Main housing of an oil-filled ROV thruster motor, in sea water to 300 m. All z from its rear face, toward the propeller.
- End cover: 53.94 spigot with a 2 mm O-ring, 5.8 long, then M52 x 1 to z 14; 58 outside.
- Rotor: 50 across up to z 63, its hub 16.5 up to z 69.5, then 20 mm disc springs to z 71. It turns at 2,400 rpm.
- Thrust bearing 10 x 18 x 5.5, backed at z 76.5, up to 260 N.
- Radial bearing 10 x 22 x 6 from z 78.5, then two 22 mm shaft seals, 7 wide and 2 apart, ending at z 100.5. The grease between them must stay at sea pressure.
- Duct collar: seats at z 72.5, 55.4 across, bore 27.2, with four 3.8 pegs, 4 long, on a 36 circle. An M27 x 1 nut beyond it clamps it from z 89; the nut's thread starts at z 94.5, and its 29 mm mouth before that is open to the sea.
- Clamp bands grip a 58 cylinder anywhere up to z 64.
- Yearly need: 400.

This piece holds the oil, the front bearings and the duct, and the clamp grips it, so it is one turning in 316, with no joint between the bearing seats and the clamped surface.

The chamber is 52.4 across. That clears the rotor by 1.2 mm all round and leaves a 2.8 mm wall, ample since the oil balances the sea. The outside stays a plain 58 cylinder to z 64, as the bands need, and then blends down to the collar's 55.4.

Bearing and both seals share one 22 mm bore, cut in one setting, so the lips run true to the bearing. A web parts it from the thrust bearing, 2 mm from seat to seat and 1.5 mm thick where it is cut back to clear the radial bearing's inner ring. Its 12 mm opening lets oil through to the radial bearing.

Two 1.5 mm breathers at z 92.5 open between the seals. They also serve to pump the grease in. Four blind 4 mm holes take the collar's pegs; they stop short of the chamber, so they can't leak.

The model, in FreeCAD:

```python
"""Shell."""

import FreeCAD as App
import Part
from FreeCAD import Vector
from math import cos, radians, sin, sqrt, tan

SEAM_CHAMFER = 0.2
LEAD = 0.5  # lead-ins
THREAD_LEAD = 0.7
JIG_POINT = 118  # of the drills that make the small holes in the stainless pieces
STRUT_CLOCK = 8
COLLAR_D = 55.4
RIBS = 8
PEGS = 4
COLLAR_PCD = 36
PEG_HOLE_D = 4
PEG_HOLE_L = 4.5
POD_D, SHELL_L, SHELL_BLEND_L, SHELL_BLEND_R = 58, 72.5, 8.5, 28.5
MOUTH_D, MOUTH_L, COVER_THREAD, SHELL_THREAD_TO = 54, 6.3, 52, 15
SHELL_BORE, SHELL_FLOOR, HUB_ROOM_D, HUB_ROOM_L = 52.4, 64, 22, 7.5
SHELL_FLOOR_R = 0.8
NOSE_D = 27
NOSE_WEB = 2
OIL_WAY_D = 12
RING_ROOM_D = 18
SEAL_D, SEAL_W = 22, 7  # lip seals to DIN 3760, in one bore with the nose bearing
SEAL_GAP, BREATHER_D = 2, 1.5  # two drillings keep the grease between the seals at the sea's pressure
SPIGOT_L = 14
THRUST_SEAT = 41
JOURNAL_BORE, SHAFT_BORE = 8, 10  # of all that sits on the shaft's two diameters
NOSE_BEARING = (SHAFT_BORE, SEAL_D, 6)
AHEAD_BEARING, ASTERN_BEARING = (JOURNAL_BORE, 16, 5), (SHAFT_BORE, 18, 5.5)  # thrust bearings F8-16M and F10-18M
THRUST_PLAY = 0.25
DISC_SPRINGS = 2
DISC_SPRING_H = 0.75
DISC_T = 3
BELL_HUB_L = 6.5
COLLAR_AT = -12.5
SEAM = COLLAR_AT - SHELL_L
SUPPORT_AT = SEAM + SPIGOT_L
INNER_THRUST_AT = SUPPORT_AT + THRUST_SEAT
BELL_AT = INNER_THRUST_AT + AHEAD_BEARING[2]
HUB_END_AT = BELL_AT + DISC_T + BELL_HUB_L
OUTER_THRUST_AT = HUB_END_AT + DISC_SPRINGS * DISC_SPRING_H + ASTERN_BEARING[2]
NOSE_BEARING_AT = OUTER_THRUST_AT + NOSE_WEB
SEALS_AT = NOSE_BEARING_AT + NOSE_BEARING[2] + SEAL_W + SEAL_GAP / 2
NOSE_END = SEALS_AT + SEAL_GAP / 2 + SEAL_W


def outline(*corners):
    """Straight lines in the XZ plane, for a revolve about z. A corner is (diameter, z)."""
    return Part.makePolygon([Vector(d / 2, 0, z) for d, z in corners])


def bulged_arc(start, end, radius):
    """Arc in the XZ plane that bulges to the right of the way from start to end."""
    chord = end - start
    sagitta = radius - sqrt(radius**2 - (chord.Length / 2) ** 2)
    middle = (start + end) * 0.5 + Vector(chord.z, 0, -chord.x).normalize() * sagitta
    return Part.Arc(start, middle, end).toShape()


def drill_point(d, angle):
    return d / 2 / tan(radians(angle / 2))


def blind_hole(d, depth, angle=140):
    """Down from z = 0; it ends in the drill's point."""
    section = outline((0, 0), (d, 0), (d, -depth), (0, -depth - drill_point(d, angle)), (0, 0))
    return Part.Face(section).revolve(Vector(0, 0, 0), Vector(0, 0, 1), 360)


def around(pcd, count, start=0):
    return [(pcd / 2 * cos(radians(a)), pcd / 2 * sin(radians(a))) for a in (start + k * 360 / count for k in range(count))]


PEG_XY = around(COLLAR_PCD, PEGS, STRUT_CLOCK + 360 / RIBS)

end, room, thrust_floor, seat = NOSE_END - SEAM, SHELL_FLOOR + HUB_ROOM_L, OUTER_THRUST_AT - SEAM, NOSE_BEARING_AT - SEAM
thrust_room = ASTERN_BEARING[1] + THRUST_PLAY

outside = outline(
    (MOUTH_D, LEAD), (MOUTH_D + 2 * LEAD, 0),
    (POD_D - 2 * SEAM_CHAMFER, 0), (POD_D, SEAM_CHAMFER), (POD_D, SHELL_L - SHELL_BLEND_L))
blend = bulged_arc(Vector(POD_D / 2, 0, SHELL_L - SHELL_BLEND_L), Vector(COLLAR_D / 2, 0, SHELL_L), SHELL_BLEND_R)
nose = outline(
    (COLLAR_D, SHELL_L), (NOSE_D, SHELL_L), (NOSE_D, end - THREAD_LEAD), (NOSE_D - 2 * THREAD_LEAD, end),
    (SEAL_D + 2 * LEAD, end), (SEAL_D, end - LEAD), (SEAL_D, seat), (RING_ROOM_D, seat), (RING_ROOM_D, seat - LEAD), (OIL_WAY_D, seat - LEAD),
    (OIL_WAY_D, thrust_floor), (thrust_room, thrust_floor), (thrust_room, room + drill_point(HUB_ROOM_D - thrust_room, JIG_POINT)), (HUB_ROOM_D, room),
    (HUB_ROOM_D, SHELL_FLOOR), (SHELL_BORE - 2 * SHELL_FLOOR_R, SHELL_FLOOR))
floor_x, floor_z = SHELL_BORE / 2 - SHELL_FLOOR_R, SHELL_FLOOR - SHELL_FLOOR_R
floor_round = Part.Arc(
    Vector(floor_x, 0, SHELL_FLOOR),
    Vector(floor_x + SHELL_FLOOR_R * sin(radians(45)), 0, floor_z + SHELL_FLOOR_R * cos(radians(45))),
    Vector(SHELL_BORE / 2, 0, floor_z)).toShape()
bore = outline(
    (SHELL_BORE, floor_z), (SHELL_BORE, SHELL_THREAD_TO + 1), (COVER_THREAD, SHELL_THREAD_TO),
    (COVER_THREAD, MOUTH_L + 1), (MOUTH_D, MOUTH_L), (MOUTH_D, LEAD))

section = Part.Wire(outside.Edges + [blend] + nose.Edges + [floor_round] + bore.Edges)
shell = Part.Face(section).revolve(Vector(0, 0, 0), Vector(0, 0, 1), 360)

peg_hole = blind_hole(PEG_HOLE_D, PEG_HOLE_L, JIG_POINT)
peg_holes = [peg_hole.translated(Vector(x, y, SHELL_L)) for x, y in PEG_XY]
breather = Part.makeCylinder(BREATHER_D / 2, 2 * NOSE_D, Vector(0, -NOSE_D, SEALS_AT - SEAM), Vector(0, 1, 0))

result = shell.cut(peg_holes + [breather])
Part.show(result)
```
